A wooden toy locomotive has one pair of driving wheels, larger than the rest, that should look spoked like those of a real steam engine. Requirements for the wheel:

- It turns on a fixed pin, 7.9 mm across, 27 mm above the floor.
- A 16 mm nylon washer lies behind it and a pin head 13.5 mm across in front, with 10.8 mm between them. Leave 0.5 to 1.0 mm of end play.
- It must not reach more than 16 mm out from the washer.
- It has to carry 200 N and go on turning in damp rooms.
- Fingers must not be able to pass through it while it turns.
- Falls from 850 mm are to be expected.
- 10,000 are needed each year.

Open spokes are out: fingers could pass through them. They would also be weak, because a wheel parted off rod has its grain along the axis and every spoke would lie across it. I rout blind pockets instead, down to 6 mm below the rim's face in a 13 mm wheel. The 7 mm floor closes the wheel and ties hub, spokes and rim together.

The blank is turned from beech rod to 54 mm, twice the pin's height, and bored 8.5 mm in the same chucking. The bore's 0.6 mm of play allows for swelling. A dish 36 mm across takes the face down 3 mm at the hub, which is therefore 10 mm long and has 0.8 mm of end play.

Six pockets leave six wedge-shaped spokes of 20°, about 2.4 mm wide at the hub and 6.3 mm at the rim. The pockets' 1.1 mm corners let a 2 mm cutter through. How the wheel takes a square fall is still to be tested.

CAD program (FreeCAD, mm):

```python
"""Large wheel."""

import math

import FreeCAD as App
import Part
from FreeCAD import Vector

LARGE_D = 54
WHEEL_EDGE = 2.5
LARGE_DISH = 36
HUB_D = 14
SPOKES, SPOKE_ANGLE = 6, 20
POCKET_R = 1.1  # corners of the pockets
WHEEL_T = 13
RIM_STEP = 1.5
DISH_DEPTH = 3
POCKET_DEPTH = 6
WHEEL_BORE = 8.5


def wheel_blank(d, dish):
    r, bore, hub = d / 2, WHEEL_BORE / 2, WHEEL_T - DISH_DEPTH
    profile = [(bore, 0), (r, 0), (r, WHEEL_T), (dish / 2, WHEEL_T), (dish / 2, WHEEL_T - RIM_STEP), (HUB_D / 2, hub), (bore, hub), (bore, 0)]
    face = Part.Face(Part.makePolygon([Vector(x, 0, z) for x, z in profile]))
    blank = face.revolve(Vector(0, 0, 0), Vector(0, 0, 1), 360)
    rims = [e for e in blank.Edges if isinstance(e.Curve, Part.Circle) and abs(e.Curve.Radius - r) < 1e-4]
    return blank.makeFillet(WHEEL_EDGE, rims)


def polar(d, angle):
    a = math.radians(angle)
    return Vector(d / 2 * math.cos(a), d / 2 * math.sin(a), WHEEL_T)


def spoke_pocket():
    """The pocket between the spoke that lies along x and the next one."""
    start, middle, end = SPOKE_ANGLE / 2, 180 / SPOKES, 360 / SPOKES - SPOKE_ANGLE / 2
    outline = Part.Wire([
        Part.LineSegment(polar(HUB_D, start), polar(LARGE_DISH, start)).toShape(),
        Part.Arc(polar(LARGE_DISH, start), polar(LARGE_DISH, middle), polar(LARGE_DISH, end)).toShape(),
        Part.LineSegment(polar(LARGE_DISH, end), polar(HUB_D, end)).toShape(),
        Part.Arc(polar(HUB_D, end), polar(HUB_D, middle), polar(HUB_D, start)).toShape(),
    ])
    body = Part.Face(outline).extrude(Vector(0, 0, -POCKET_DEPTH))
    corners = [e for e in body.Edges if e.BoundBox.ZLength > POCKET_DEPTH / 2]
    return body.makeFillet(POCKET_R, corners)


pocket = spoke_pocket()
pockets = [pocket.rotated(Vector(0, 0, 0), Vector(0, 0, 1), i * 360 / SPOKES) for i in range(SPOKES)]

# the pockets end flush with the wall of the dish, so its faces stay split
wheel = wheel_blank(LARGE_D, LARGE_DISH).cut(pockets)

result = wheel
Part.show(result)
```
